Job: hold a bought camera under a toy-sized drone's nose, looking straight ahead, and protect its lens. All sizes are from the lens axis, and from the inner face of the hull's front wall.

The camera is a 5 × 5 block, 2.2 deep, with a barrel 4.4 in diameter and 2.4 long in front. A 3 mm lens stands 0.9 out of the barrel. A flat cable leaves at the back.

The hull's front wall is 1 mm thick and has an upright slot 9.4 wide, open at the top and bottom, so the housing drops in from above. From 2.0 below the axis down, the wall is cut away on both sides of the slot, out to 8.8 from the axis, and so is the floor for 1 mm behind it. Behind the wall, ribs leave a groove 1.2 wide. The hull's floor is 4.0 below the axis, and in the middle its front edge is flush with the wall's inner face. A bar fitted later crosses 6.9 above the axis. Two leads, 0.5 in diameter, pass under the bar, about 5.9 above the axis and within 4 of the middle. Ahead of the wall the nose arches 5.8 above the axis, and the slot runs on through this arch as far as 7.0 forward of the wall's inner face.

Drops from 1.5 m must not shake it loose. 200,000 a year.

The housing is a short tube with a flange, in ABS, injection moulded along the lens axis so that all its bores draw straight.

The tube is 9.2 mm across at the flange, which leaves 0.2 mm in the hull's slot, and reaches 6.8 mm forward of the wall's inner face. The flange is 13.2 mm wide and 1 mm thick, which gives it 0.2 mm of play in the groove. The tube reaches 0.6 mm below the flange, just ahead of the hull's floor. If it ran back as far as the flange there, it would clear the floor's front edge by only about 0.02 mm and take that play away. If it then caught on the floor, the housing would stand 0.6 mm high and the bar wouldn't seat. So wherever the tube lies below the flange, it ends 0.3 mm further forward, which still leaves about 0.1 mm when the flange is right at the back of its groove. It stands on the hull's floor and ends 0.2 mm under the bar. That traps it every way without a screw.

The camera goes in from behind and is glued: a 4.6 mm bore takes the barrel and a 5.2 mm square pocket the block, open at the back for the cable. The barrel stops 1.7 mm behind the front face. The lens therefore ends 0.8 mm inside that face, and the rim touches the floor first. The hole is 3.2 mm, at the bottom of a 6.8 mm dish.

The model, in build123d:

```python
"""Camera housing."""

import functools
from build123d import *

DRAFT = 1  # degrees, on walls
RIB_DRAFT = 0.5  # on ribs, bosses and bores
PLAY = 0.2  # between moulded pieces that locate each other
RING_WAIST = 27.4
HULL_WALL = 1
BELLY_Z, BELLY_Y = 15.5, -28
FLOOR_Z = BELLY_Z + HULL_WALL
LENS_Y, LENS_Z, BEZEL_R, BEZEL_EDGE_R = -33.8, 20.5, 4.6, 0.8
DISH_R, DISH_DEPTH, LENS_HOLE_D = 3.4, 0.7, 3.2
CAMERA_SIZE = 5
CAMERA_BARREL_D = 4.4
CAMERA_BARREL = 2.4
CAMERA_SEAT = 1.7
CAMERA_FLANGE_X, CAMERA_FLANGE_T = 6.6, 1
FLOOR_GAP = 0.3  # from the tube to the floor's front edge, more than the flange's play
CAMERA_FLANGE_Y = BELLY_Y + HULL_WALL


def block(xs, ys, zs, taper=0):
    """A box between limits, drafted from the first height to the second."""
    with BuildPart() as part:
        with BuildSketch(Plane.XY.offset(zs[0])):
            with Locations((sum(xs) / 2, sum(ys) / 2)):
                Rectangle(abs(xs[1] - xs[0]), abs(ys[1] - ys[0]))
        extrude(amount=zs[1] - zs[0], taper=taper)
    return part.part


def turned_body(points, angles=(0, 360)):
    """A section of (radius, z) points, revolved about z between two angles."""
    with BuildPart() as part:
        with BuildSketch(Plane.XZ.rotated((0, 0, angles[0]))):
            with BuildLine():
                Polyline(*points, close=True)
            make_face()
        revolve(axis=Axis.Z, revolution_arc=angles[1] - angles[0])
    return part.part


def both_sides(points):
    return [*points, *[(-x, y) for x, y in reversed(points)]]


@functools.cache
def make_camera_housing():
    """Built on the lens axis with y up, from the front face at z = 0 back toward -z. The inner face of the hull's front wall is at z = -6.8."""
    length = CAMERA_FLANGE_Y - LENS_Y
    floor, ceiling = FLOOR_Z - LENS_Z, RING_WAIST - PLAY - LENS_Z
    with BuildPart() as housing:
        with BuildSketch(Plane.XY.offset(-length)):
            Circle(BEZEL_R)
        extrude(amount=length, taper=DRAFT)
        fillet(housing.faces().sort_by(Axis.Z)[-1].edges(), BEZEL_EDGE_R)
        # Below the flange the tube ends short of the hull's floor
        add(block((-BEZEL_R, BEZEL_R), (-BEZEL_R - 1, floor), (-length - 1, FLOOR_GAP - length)), mode=Mode.SUBTRACT)
        with BuildSketch(Plane.XY.offset(-length)):  # its ears stand under the bar, and the leads pass between them
            Polygon(*both_sides([(CAMERA_FLANGE_X, floor), (CAMERA_FLANGE_X, ceiling), (BEZEL_R, ceiling), (BEZEL_R, BEZEL_R + 0.2)]), align=None)
        extrude(amount=-CAMERA_FLANGE_T)
        seat, shoulder, bore = -CAMERA_SEAT, -CAMERA_SEAT - CAMERA_BARREL, (CAMERA_BARREL_D + PLAY) / 2
        add(turned_body([(0, 0), (DISH_R, 0), (DISH_R - 0.2, -0.25), (LENS_HOLE_D / 2, -DISH_DEPTH), (LENS_HOLE_D / 2, seat), (bore, seat), (bore, shoulder), (0, shoulder)]), mode=Mode.SUBTRACT)
        half = (CAMERA_SIZE + PLAY) / 2
        add(block((-half, half), (-half, half), (shoulder, -length - CAMERA_FLANGE_T), -RIB_DRAFT), mode=Mode.SUBTRACT)
    return housing.part


result = make_camera_housing()
```
